- A camera mast stands on the 3 mm aluminium lid (5052) of a robot's hull. This part stops the lid from flexing under it, so that the picture settles quickly.
- Datum: the mast's centre on the lid's upper face.
- The mast's foot covers 230 mm across the robot and 144 mm along it.
- The hull's side walls carry the lid; their outer faces are 208 mm to either side. The lid rests on their outward flanges, on metal spacers at screws 226 mm to either side; those nearest the mast are 43 and 108 mm before the datum, and 62 and 162 mm behind it.
- Posts on the lid begin 217 mm to either side. There is 50 mm of height above the lid.
- Worst load: a hand pushes sideways with 150 N, 637 mm above the lid.
- Two per robot, one before and one behind the foot, their middles 77 mm from the datum: 200 a year. Dry space under a cover.

The push puts 150 × 0.637 = 96 N·m into the lid. A sheet 3 mm thick bends easily, so I want height, and a flat bar on edge gives it most cheaply.

Each bar is 26 mm high and 5 mm thick: 5 × 26³/12 = 7,300 mm⁴. The 144 mm strip of lid under the mast has only 324. Shared between two bars, and to both sides of the mast, the moment is about 24 N·m in each, or 43 MPa.

A length of 420 mm brings the ends over the side walls, and stops 7 mm short of the posts. The lid rests on the walls' flanges 16 mm further out, and only at the screws, so the load at each end, 48 N·m / 0.452 m = 106 N, still crosses a little free sheet. The front bar has the longest way: its nearest screw is also 31 mm along the robot, and so 35 mm from the bar's end. Even if that screw took it all, 106 × 35 = 3,700 N·mm is 62 MPa in a 40 mm width of lid, which it bears. The bar is laser-cut from 5052, the lid's own alloy, and welded to it along the face away from the foot: on the other side the gap is only 2.5 mm, and a bead there could lift the foot. It needs no holes.

The part in CadQuery (millimetres):

```python
"""Top rib."""

import cadquery as cq

RIB = (420, 26, 5)


def flat_plate(width, length, t, radius=3):
    """A rectangular plate standing on z = 0."""
    return (
        cq.Workplane("XY")
        .rect(width, length)
        .extrude(t)
        .edges("|Z")
        .fillet(radius)
    )


def make_top_rib():
    """Welded on edge before and behind the mast, so that the cameras settle quickly. Drawn lying flat, with the middle of one broad face at the origin: its height on the lid runs along y."""
    return flat_plate(*RIB, 1)


result = make_top_rib()
```
